To warn of frost, a sealed probe, 6 mm across and 12 mm long with two 4 mm pins for a plug, must be held beside a brass test cock and come off without tools. From the face of the cock's boss, the cock is 18 mm round from 3 to 21 mm, then a hexagon that a 23 mm cap pushes over. At 12 mm a 12 mm wide gland, with a screwdriver slot that must stay usable, points to the front; there is free space above, below and behind. The holder should fit either of two cocks; at one of them the casting leans out 4.2 mm past the boss's face, 24 mm above the cock's axis. The probe's lead needs a tie point. Outdoors, 6,000 a year.

A snap fit needs no tools, so this is one moulding in PA6, which is tough enough to spring open repeatedly. The grade is black and UV-stabilised, since plain PA6 turns brittle in sunlight.

A C-shaped clamp, 2.5 mm thick and 17.4 mm long, goes on from the front. Its bore is 17.92 mm at the boss's end, a light grip on the 18 mm cock, and opens with 1° of draft to 18.5 mm at the outer end. In damp air PA6 grows by 0.5% or more, about 0.1 mm here, and the grip goes; the narrow mouth then keeps the clip on, a little loose, and the gland keeps it from turning. The mouth at the back is 15.8 mm wide, so the arms spread about 1.1 mm each and close behind the cock. A round window, 12.4 mm across, lets the gland through and keeps the screwdriver slot free. A tab underneath gives the fingers a hold.

The probe sits in a sleeve 17.5 mm above the cock's axis, against a shoulder. The sleeve's bore is 0.1 to 0.4 mm wider than the probe, so the probe is potted in with epoxy. The sleeve runs 5 mm past the probe and shields the pins. A gusset ties it to the clamp, and an eye takes the tie for the lead.

The back of the sleeve slopes away, reaching about 6.8 mm from the boss's face at its top, 22.5 mm up, so it clears the leaning casting. A recess at the outer end leaves room for the cap.

CAD program (CadQuery, mm):

```python
"""Sensor clip."""

import cadquery as cq

COCK_D = 18
COCK_STEM_X = 12
COCK_GLAND_D = 12
CAP_D = 23
CAP_H = 14
CLAMP_T, CLAMP_X, CLAMP_L, CLAMP_MOUTH, SENSOR_Z, SENSOR_D, SENSOR_L = 2.5, 3.3, 17.4, 15.8, 17.5, 6, 12  # the clip's back and the probe
EYE_X, SENSOR_X, SLEEVE_X, CLAMP_RIBS = 24, 22, 27, (222, 42)
CLAMP_BACK = [(CLAMP_X, 12), (CLAMP_X + 4, 24)]  # slopes clear of the casting that leans out over one of the cocks


def rounded(width, height, radius):
    return cq.Sketch().rect(width, height).vertices().fillet(radius)


def clamp_windows(reach=COCK_D):
    gland = cq.Workplane("XZ").moveTo(COCK_STEM_X, 0).circle(COCK_GLAND_D / 2 + 0.2).extrude(reach)
    eye = cq.Workplane("XZ", origin=(EYE_X, 0, 0)).placeSketch(rounded(5, 4.5, 1.8)).extrude(reach)
    return gland.union(eye)


inner, back = COCK_D / 2 - 0.04, cq.Workplane("YZ", origin=(CLAMP_X, 0, 0))
part = back.circle(inner + CLAMP_T).extrude(CLAMP_L, taper=1)

# gusset under the sleeve, and ribs
gusset = (
    back.polyline([(CLAMP_T / 2, 7), (CLAMP_T / 2, SENSOR_Z - 3), (-CLAMP_T / 2, SENSOR_Z - 3), (-8, 7)])
    .close()
    .extrude(CLAMP_L - 0.5, taper=1)
)
ribs = (
    back.polarArray(inner + CLAMP_T, CLAMP_RIBS[0], CLAMP_RIBS[1] / 2, 2, fill=False)
    .rect(2.4, 1.8)
    .extrude(CLAMP_L - 0.5, taper=1)
)
part = part.union(gusset).union(ribs)
part = part.cut(back.circle(inner).extrude(CLAMP_L, taper=-1))
part = part.cut(back.moveTo(COCK_D / 2, 0).rect(COCK_D, CLAMP_MOUTH).extrude(CLAMP_L, taper=-1))

# finger tab
tab = (
    cq.Workplane("YZ", origin=(CLAMP_X, 0, -inner - 1 - 9 / 2))
    .placeSketch(rounded(3.5, 9, 1))
    .extrude(CLAMP_L - 3, taper=1)
)
part = part.union(tab)

sleeve = back.moveTo(0, SENSOR_Z).circle(SENSOR_D / 2 + 2).extrude(SLEEVE_X - CLAMP_X, taper=1)
bore = (
    cq.Workplane("XZ", origin=(0, 0, SENSOR_Z))
    .polyline([
        (CLAMP_X, 0),
        (CLAMP_X, 2.6),
        (SENSOR_X - SENSOR_L, 2.4),
        (SENSOR_X - SENSOR_L, SENSOR_D / 2 + 0.06),
        (SLEEVE_X, SENSOR_D / 2 + 0.25),
        (SLEEVE_X, 0),
    ])
    .close()
    .revolve(360, (0, 0, 0), (1, 0, 0))
)
part = part.union(sleeve).cut(bore)

# eye for the tie of the sensor's lead
eye = (
    back.moveTo(-inner - 2.6, 0)
    .rect(5, 8)
    .extrude(EYE_X + 4 - CLAMP_X, taper=1)
    .faces(">X")
    .edges("<Z or >Z")
    .fillet(3)
)
part = part.union(eye)

cap = cq.Workplane("YZ", origin=(CLAMP_X + CLAMP_L, 0, 0)).circle(CAP_D / 2).extrude(CAP_H, taper=-1)
part = part.cut(cap)  # room for the cap
part = part.cut(clamp_windows())
slope = (
    cq.Workplane("XZ")
    .polyline([*CLAMP_BACK, (0, CLAMP_BACK[1][1]), (0, CLAMP_BACK[0][1])])
    .close()
    .extrude(COCK_D, both=True)
)
part = part.cut(slope)

result = part
```
